In a rotary valve for saline, this piece sits between an upright mounting plate and the valve's head, and centres a rotor 14.8 mm across and 3 thick that turns with its front face against the head. From the rotor's axis and the plate's front, in mm: the head is 43 round with a flat 15 below the axis, and its two M2.5 screws pass at (-5.5, 10.5) and (5.5, -10.5) into the plate; a spring of 79 N behind the rotor must be 8.5 long when fitted, and rests on a seat 5.5 behind the plate's front. Liquid that gets past the rotor's face has to leave at the bottom without reaching the motor behind the plate. The yearly need is 500.

The spring sets the thickness: 8.5 of spring plus 3 of rotor, less 5.5 behind the plate, is 6 mm. The head then clamps the body flat on the plate, and the spring's force closes through the two screws.

PPSU does not corrode in saline and takes up little water, so the 15 mm bore keeps its 0.1 of play round the rotor. The outline follows the head, flat included, and 3 mm of wall remains between bore and screw holes.

Leakage appears at the rotor's front face, so the way out is there too. A slot 3 wide and 1.5 deep in the head side runs from the bore down to the flat, and its floor stays 4.5 in front of the plate. The piece is milled from both faces with stock cutters.

The part in CadQuery (millimetres):

```python
"""Valve body. Centres the rotor behind the head. Whatever passes the seal weeps out below, clear of the motor."""

import cadquery as cq

HEAD_D = 43
HEAD_FLAT = 15
HEAD_SCREWS = [(-5.5, 10.5), (5.5, -10.5)]
ROTOR_D = 15
STATOR_Z = 6
WEEP = (3, 1.5)


def valve_outline():
    return (
        cq.Sketch()
        .circle(HEAD_D / 2)
        .push([(0, -HEAD_FLAT - HEAD_D / 2)])
        .rect(HEAD_D, HEAD_D, mode="s")
        .reset()
    )


def weep_slot():
    """A channel from the rotor bore out through the flat."""
    return (
        cq.Workplane("XY", origin=(0, -HEAD_D / 4, STATOR_Z))
        .rect(WEEP[0], HEAD_D / 2)
        .extrude(-WEEP[1])
    )


body = (
    cq.Workplane("XY")
    .placeSketch(valve_outline())
    .extrude(STATOR_Z)
    .faces(">Z")
    .workplane(origin=(0, 0, STATOR_Z))
    .hole(ROTOR_D)
    .pushPoints(HEAD_SCREWS)
    .hole(2.7)
    .cut(weep_slot())
)

result = body
```
